This cover closes a wheel pod of a toy car over its motors and gears, and holds down the lever that steers the pod. The same cover serves both ends of the car.

Datum: middle of the axle line, on the joint; x to the nose, z up.

- Lower half: sockets 5.6 mm wide, 1.2 mm deep, at (10.5, ±40), (−30.3, ±8.6), (−17.7, 0). Its 2.6 mm screws reach z 5.
- Axles: 9 mm bushes at y ±50.6 to ±53.5; 8 mm hubs at y ±7.1 to ±9.3. On each 5 mm hexagonal axle a 9 mm clip at y ±20.9 to ±21.6 passes a child's 90 N pull on the wheel to both halves.
- Two 130 motors lie on the joint at x −10.8, cans at y ±23.3 to ±48.3, with a 6 mm boss at the inner end and a 10 mm boss at the outer.
- Two 2 mm gear pins lie in open slots at x −9.5, z −13, ending at y ±21.6; they must not lift.
- Lever: 4.2 mm wide, top at z 3.8, with a lug up to z 5.4 at x −29.1 to −25.2. A leaning child makes it push up with 330 N near x −40.
- Neck: centre x −43.5, socket radius 18 mm. In it lies a gimbal, a 24 mm ring with 4 mm pins: across, on the joint, to y ±14.6, and upright to z 20. The pod tips nose down on the cross pins by up to 40°.
- Leads: up to four thin wires a side run through the neck at y ±4.6, up to z 6.
- A 9 mm filler neck or badge stem stands at x −7, up to z 26.
- A lens or nozzle comes through the nose, centred on the joint: a hexagon 15 mm wide and 10 mm high.
- 200,000 a year.

The 330 N under the lever decides the inside. A T-shaped rib bears on the lever beside the pivot. Its 2 mm crossbar alone would see 330 / (2 × 4.2) = 39 MPa, about the yield of ABS. So a spine runs back from it over the lever to the first screw's boss and shares the load. It suits a brief lean, not a standing weight.

The gear pins lie 13 mm below the joint, so a finger on each side reaches down and closes the open slot over the pin's outer end. That saves a clip.

The shell is ABS, injection moulded, 1.4 mm thick. Five 5.4 mm bosses nest 1.2 mm into the lower half and take the screws. The hole at x −7 is 9.2 mm, with a raised ring level with the filler neck. Louvres and a shield on the outside are for looks.

CAD program (build123d, mm):

```python
"""Pod top."""

import functools
import math
from build123d import *

WALL = 1.4
DRAFT, RIB_DRAFT = 1.5, 0.6
BLEND = 3                                    # edge radius of the nose
PLAY = 0.2                                   # on the diameter of a moulded bearing
SCREW_D, PILOT_D, CLEAR_D, WELL_D = 2.6, 2.05, 2.9, 5.6
BOSS_D, WELL_BOSS_D, NEST, SEAT = 5.4, 8.2, 1.2, 3
AXLE_X = 95.5
NECK_X = 52                                  # centre of the neck; like AXLE_X, it counts from the car's middle
ARM = AXLE_X - NECK_X
BALL_R, BALL_RIB, BALL_BACK = 17.5, 1.5, 7
PIN_D = 2
JOURNAL_D = 9
MODULE = 0.5
SPREAD = 0.1
PINION_Z, BIG_Z, SMALL_Z, AXLE_GEAR_Z = 8, 44, 10, 54
GEAR_Y, MOTOR_Y, MOTOR_X = 9.3, 23.3, -10.8
GEAR_HUB_D = 8
CAN_D = 20
CAN_FLAT = 15
CAN_L = 25
POD_END, POD_COLLAR_R, POD_COLLAR_Y = 53.5, 22, 47.5
ARM_ROWS = [(10, 27, -24.3, 23), (49.5, 19, -21, 17)]      # y, front, back, height
ROUND_ARCH, FULL_ARCH = [0.12, (0.92, 0.36), (0.6, 0.8)], [0.03, (0.94, 0.53), (0.58, 0.9)]      # lean at the parting, then shares of width and height
NECK_W = 12.8
NOSE_W, NOSE_BACK, NOSE_TIP, NOSE_TOP, NOSE_BOTTOM = 19.2, -25, 32.5, 25, 27.2
LOUVRES = [23, 27.5, 32, 36.5]
FILLER_X, FILLER_D = -7, 9
SNOUT_W, SNOUT_H = 7.5, 5
POD_SCREWS = [(-17.7, 0), (10.5, 40), (10.5, -40), (-30.3, 8.6), (-30.3, -8.6)]      # the last two close the neck on the lever
LEVER_W = 4.2
LEVER_H = 7.6
LEVER_RIBS, LEVER_RIB_T = (-24, -30.3), 2
GIMBAL_R = 12
GIMBAL_PIN = 4
PITCH_PIN_END = 14.6


def sin(a):
    return math.sin(math.radians(a))


def cos(a):
    return math.cos(math.radians(a))


def tan(a):
    return math.tan(math.radians(a))


def polar(r, a):
    return r * cos(a), r * sin(a)


def bearing(p, q):
    return math.degrees(math.atan2(q[1] - p[1], q[0] - p[0]))


def centres(z1, z2):
    return MODULE * (z1 + z2) / 2 + SPREAD


COMPOUND_X = (centres(SMALL_Z, AXLE_GEAR_Z) ** 2 - centres(PINION_Z, BIG_Z) ** 2 + MOTOR_X ** 2) / (2 * MOTOR_X)
COMPOUND_Z = -math.sqrt(centres(SMALL_Z, AXLE_GEAR_Z) ** 2 - COMPOUND_X ** 2)


def post(x, y, tip, root, d, draft=RIB_DRAFT):
    """A boss or cored hole along Z: d at its tip, growing toward its root."""
    high, at = abs(root - tip), Plane((x, y, tip), x_dir=(1, 0, 0), z_dir=(0, 0, root - tip))
    return Solid.make_cone(d / 2, d / 2 + high * tan(draft), high, at) if draft else Solid.make_cylinder(d / 2, high, at)


def rod(a, b, d):
    way = Vector(b) - Vector(a)
    return Solid.make_cylinder(d / 2, way.length, Plane(a, z_dir=way))


def grown(points, by):
    """A polygon with each side moved outward."""
    hand = math.copysign(1, sum(p[0] * q[1] - q[0] * p[1] for p, q in zip(points, points[1:] + points[:1])))
    out = []
    for before, p, after in zip(points[-1:] + points[:-1], points, points[1:] + points[:1]):
        m, n = polar(hand, bearing(before, p) - 90), polar(hand, bearing(p, after) - 90)
        f = by / (1 + m[0] * n[0] + m[1] * n[1])
        out.append((p[0] + f * (m[0] + n[0]), p[1] + f * (m[1] + n[1])))
    return out


def between(points, z, others, other_z):
    """The flat-sided solid between two outlines whose sides are parallel."""
    top, foot = [(*p, z) for p in points], [(*p, other_z) for p in others]
    sides = [(top[k - 1], top[k], foot[k], foot[k - 1]) for k in range(len(top))]
    return Solid(Shell([Face(Wire.make_polygon(corners)) for corners in (top, foot, *sides)]))


def pad(points, tip, root, draft=RIB_DRAFT):
    """A flat-sided pad or pocket along Z: the outline at its tip, growing toward its root."""
    return between(points, tip, grown(points, abs(root - tip) * tan(draft)), root)


def rib(x0, x1, y0, y1, tip, root, draft=RIB_DRAFT):
    return pad([(x0, y0), (x1, y0), (x1, y1), (x0, y1)], tip, root, draft)


def both(points):
    """An outline from its half at +y."""
    return points + [(x, -y) for x, y in reversed(points) if y]


def turned(profile, axis=Axis.Z):
    """A solid of revolution from (radius, place along the axis)."""
    out = Vector(1, 0, 0) if abs(axis.direction.Z) > 0.5 else Vector(0, 0, -1)
    return Solid.revolve(Face(Wire.make_polygon([axis.position + out * r + axis.direction * h for r, h in profile])), 360, axis)


def upper(solid):
    return solid.split(Plane.XY, Keep.TOP)


def faceted(facets, inset):
    """The convex half body above z = 0 that the facets bound, each through three points and mirrored in y, with blended edges."""
    stock = Solid.make_box(240, 240, 80, Plane((-120, -120, -9)))
    for corners in facets:
        a, b, c = (Vector(p) for p in corners)
        normal = (b - a).cross(c - a).normalized()
        normal *= math.copysign(1, normal.dot(a))
        for m in (1, -1) if abs(normal.Y) > 1e-6 else (1,):
            n = Vector(normal.X, m * normal.Y, normal.Z)
            stock = stock.split(Plane(n * (normal.dot(a) - BLEND), z_dir=n), Keep.BOTTOM)
    return upper(stock.offset_3d(None, BLEND - inset, kind=Kind.ARC))


def along_y(p, q):
    """The facet across the body through two points (x, z) of its side view."""
    return (p[0], 0, p[1]), (q[0], 0, q[1]), (p[0], 1, p[1])


def upright(p, q):
    """The drafted facet on two points (x, y) of the parting."""
    lean = polar(10 * tan(DRAFT), bearing(p, q) + 90)
    way = -math.copysign(1, lean[0] * p[0] + lean[1] * p[1])
    return (*p, 0), (*q, 0), (p[0] + way * lean[0], p[1] + way * lean[1], 10)


def screw_bosses(places, roof):
    """Bosses that reach past the parting into their mates, and their pilot holes."""
    return [post(x, y, -NEST, roof, BOSS_D) for x, y in places], [post(x, y, 7, -NEST, PILOT_D - 0.14) for x, y in places]


def screw_wells(places, roof):
    """The mates of those bosses, and their nests, clearance holes and wells."""
    holes = [h for x, y in places for h in (post(x, y, NEST, -1, BOSS_D + PLAY), post(x, y, 0, SEAT, CLEAR_D, 0), post(x, y, SEAT, roof, WELL_D))]
    return [post(x, y, 0, roof, WELL_BOSS_D) for x, y in places], holes


def within(solids, skin):
    return [s for solid in solids for s in (solid & skin).solids()]


def can_face(play=0.0):
    """The section of a 130 motor, flats facing X."""
    with BuildSketch() as section:
        Circle((CAN_D + play) / 2)
        Rectangle(CAN_FLAT + play, 2 * CAN_D, mode=Mode.INTERSECT)
    return section.face()


def oval(front, back, high, at, ahead=ROUND_ARCH, behind=FULL_ARCH):
    """Half a rounded section, with a crease at the parting."""
    points = [(front, 0), *[(u * front, v * high) for u, v in ahead[1:]], (0, high), *[(u * back, v * high) for u, v in behind[:0:-1]], (back, 0)]
    ways = [at.y_dir - at.x_dir * ahead[0], -at.y_dir - at.x_dir * behind[0]]
    arch = Edge.make_spline([at.from_local_coords(p) for p in points], ways)
    return Wire([arch, Edge.make_line(arch @ 1, arch @ 0)])


def pod_arm(inset):
    return Solid.make_loft([oval(front - inset, back + inset, high - inset, Plane.XZ.offset(-y - (inset if y > 20 else 0))) for y, front, back, high in ARM_ROWS], ruled=True)


def nose_facets(top):
    plan = [(NOSE_BACK, 0), (NOSE_BACK, NOSE_W), (7, NOSE_W), (27.5, 14), (NOSE_TIP, 8), (NOSE_TIP, 0)]
    if top:
        side = [(31.8, 6), (24.5, 16), (3, NOSE_TOP), (-19, NOSE_TOP), (-24.6, 21)]
        shoulders = [((-20, 18.6, 20.5), (0, 18.6, 20.5), (0, 14, NOSE_TOP)), ((3, 18.6, 19.5), (3, 13.5, NOSE_TOP), (24.5, 10.5, 16))]
    else:
        side = [(32.2, 11), (26.5, 21), (12, NOSE_BOTTOM), (-17, NOSE_BOTTOM), (-24.4, 18.5)]
        shoulders = [((4, 18.6, 22), (12, 9.5, NOSE_BOTTOM), (26.5, 8, 21))]
    return [*map(upright, plan, plan[1:]), *map(along_y, side, side[1:]), *shoulders]


@functools.cache
def pod_skin(top, inset):
    """Half a pod, solid, standing on its parting."""
    r, ball = POD_COLLAR_R - inset, BALL_R - BALL_RIB - inset
    collar = turned([(0, POD_COLLAR_Y + 1.2 * inset), (r - 7, POD_COLLAR_Y + 1.2 * inset - 1.5), (r, POD_COLLAR_Y + 1.2 * inset), (r, POD_END + 1), (0, POD_END + 1)], Axis.Y)
    arm = (pod_arm(inset) + upper(collar)) & rib(-40, 40, -5, POD_END - inset - 0.4, 38, 0)
    waist = Plane.YZ.offset(-ARM + 3)
    neck = Solid.extrude(Face(oval(NECK_W - inset, inset - NECK_W, (13.2 if top else 9.3) - inset, waist, behind=ROUND_ARCH)), (ARM + NOSE_BACK + 2, 0, 0))
    with BuildPart() as skin:
        add(faceted(nose_facets(top), inset))
        add([arm, arm.mirror(Plane.XZ), neck, upper(Solid.make_sphere(ball, Plane((-ARM, 0, 0), x_dir=(0, 0, -1), z_dir=(1, 0, 0))))])
    return skin.part


def ball_ribs():
    """The grid on the ball of the neck."""
    crust = upper(Solid.make_sphere(BALL_R, Plane((-ARM, 0, 0), x_dir=(0, 0, -1), z_dir=(1, 0, 0))))
    grid = [rib(-ARM - 20, -ARM + 13.5, y - 0.55, y + 0.55, BALL_R + 1, 0) for y in (-11.5, -7.5, -3.6, 3.6, 7.5, 11.5)]
    grid += [rib(-ARM + x - 0.55, -ARM + x + 0.55, -20, 20, BALL_R + 1, 0) for x in (3.6, 8)]
    return within(grid, crust)


def arm_panels():
    """The raised panel on the front of each arm."""
    panel = pad([(17.5, 27), (30, 27), (30, 45), (15, 45)], 25, 0, DRAFT) & pod_arm(-0.6)
    return [panel, panel.mirror(Plane.XZ)]


def pod_half(top):
    """Shell, seats and bulkheads that both halves of a pod have, standing on the parting."""
    roof, step = 30, -6.4
    low = COMPOUND_Z if top else -COMPOUND_Z
    bosses, holes = (screw_bosses if top else screw_wells)(POD_SCREWS, roof)
    fittings, seats = bosses, []
    for s in (1, -1):
        y_gear, y_face, y_tail = s * (GEAR_Y - 1.3), s * (MOTOR_Y - WALL / 2 - 0.1), s * (MOTOR_Y + CAN_L + 1.1)
        fittings += [rib(step + (-1.5 if top else 0.1), 6.5, y_gear - 0.8, y_gear + 0.8, 0, roof),
                     rib(-12.6, step + (-0.1 if top else 1.5), y_gear - 0.8, y_gear + 0.8, low, roof),
                     rib(-15.5, 5.5, y_face - 0.6, y_face + 0.6, 0, roof),
                     pad([(4.1, y_face), (5.3, y_face), (10.3, s * 38.2), (9.1, s * 38.2)], 0, roof),      # takes a pull on the wheel from the axle's clip
                     rib(-17.2, -4.4, y_tail - 0.7, y_tail + 0.7, 0, roof),
                     rib(-ARM - 3.6, -ARM + 3.6, s * (GIMBAL_R + 0.2), s * 17, 0, 17)]
        seats += [rod((0, s * 6, 0), (0, s * (GEAR_Y + 1), 0), GEAR_HUB_D + PLAY), rod((0, s * 20, 0), (0, s * 25, 0), 6.6),
                  rod((0, s * 50, 0), (0, s * 55, 0), JOURNAL_D + PLAY),
                  rod((MOTOR_X, s * 20, 0), (MOTOR_X, s * 25, 0), 6.04), rod((MOTOR_X, s * 47, 0), (MOTOR_X, s * 50.5, 0), 10.04),
                  rod((COMPOUND_X, s * 7.5, low), (COMPOUND_X, s * 10, low), PIN_D + 0.04)]
        if top:      # a finger reaches down and keeps the gear pin's outer end in its slot
            fittings += [rib(COMPOUND_X - 0.1, -5.5, s * 18.3, s * 19.9, low + 0.3, roof), rib(-7.6, -6.4, s * 19, y_face, 3.5, roof)]
            seats += [rod((COMPOUND_X, s * 17, low), (COMPOUND_X, s * 21, low), PIN_D + 0.04)]
        else:
            fittings += [rib(-13, -6, s * 16.1, s * 17.5, low - 2, roof), rib(-22, -5, s * 35, s * 36.4, 2, roof)]
            seats += [rod((COMPOUND_X, s * 15, low), (COMPOUND_X, s * 19, low), PIN_D + 0.04),
                      rib(COMPOUND_X - 1.02, COMPOUND_X + 1.02, s * 15, s * 19, low, low - 2.5, 0),
                      Solid.extrude(Plane.XZ.offset(-s * 33) * Pos(MOTOR_X, 0) * can_face(0.1), (0, s * 5, 0))]
    wide = 3.3 if top else NECK_W + 1      # the leads pass between the upper ribs and the screw bosses
    fittings += [rib(x - LEVER_RIB_T / 2, x + LEVER_RIB_T / 2, -wide, wide, 0, roof) for x in LEVER_RIBS]
    if top:      # a T-shaped rib bears on the lever beside the pivot, and runs on over the lever's lug to the first screw's boss
        fittings += [rib(-ARM + 3, x, -y, y, LEVER_H / 2 + 0.02, roof) for x, y in ((LEVER_RIBS[1], LEVER_RIB_T / 2), (-ARM + 3 + LEVER_RIB_T, wide))]
        fittings += [rib(LEVER_RIBS[1], POD_SCREWS[0][0] - SCREW_D / 2, -LEVER_RIB_T / 2, LEVER_RIB_T / 2, LEVER_H / 2 + 2, roof)]
    seats += [rib(LEVER_RIBS[1] - 2, LEVER_RIBS[0] + 1.5, -LEVER_W / 2 - 0.03, LEVER_W / 2 + 0.03, LEVER_H / 2 + 0.02, -1, 0),
              rod((-ARM, -PITCH_PIN_END - 0.1, 0), (-ARM, PITCH_PIN_END + 0.1, 0), GIMBAL_PIN + PLAY)]
    slot_end = -ARM + (2.6 if top else 13.4)
    with BuildPart() as half:
        add(pod_skin(top, 0))
        add(ball_ribs() + arm_panels())
        if top:
            add(pod_trim())
        add(pod_skin(top, WALL), mode=Mode.SUBTRACT)
        add(within(fittings, pod_skin(top, WALL / 2) + Solid.make_box(50, 90, 14, Plane((-34, -45, -14)))))
        add(seats + holes, mode=Mode.SUBTRACT)
        add([rib(-ARM - 30, -ARM - BALL_BACK, -25, 25, 0, 25, DRAFT), rib(-ARM - 20, slot_end, -2.3, 2.3, 9.6, 25), snout_hole()], mode=Mode.SUBTRACT)
    return half.part


def pod_trim():
    """Louvres, shield and filler ring of a pod's top."""
    fins = within([rib(-19, 7 - 2 * k, y - 0.7, y + 0.7, 30, 0) for k, y in enumerate(LOUVRES)], pod_arm(-1.2))
    shield = pad(both([(4.5, 11), (17, 9), (22, 6), (24, 2.5)]), 30, 12, DRAFT) & faceted(nose_facets(True), -0.8)
    ring = turned([(0, NOSE_TOP - 1), (8, NOSE_TOP - 1), (7.4, NOSE_TOP + 1), (0, NOSE_TOP + 1)]).moved(Pos(FILLER_X, 0, 0))
    return [*fins, *[f.mirror(Plane.XZ) for f in fins], shield, ring]


def snout_outline(grow=0.0):
    return grown([(SNOUT_W, 0), (2, SNOUT_H), (-2, SNOUT_H), (-SNOUT_W, 0), (-2, -SNOUT_H), (2, -SNOUT_H)], grow)


def snout_hole():
    return Plane.YZ * pad(snout_outline(0.15), NOSE_TIP - 5, NOSE_TIP + 2, 0)


with BuildPart() as shell:
    add(pod_half(True))
    add(post(FILLER_X, 0, NOSE_TOP - 3, NOSE_TOP + 2, FILLER_D + PLAY, 0), mode=Mode.SUBTRACT)

result = shell.part
```
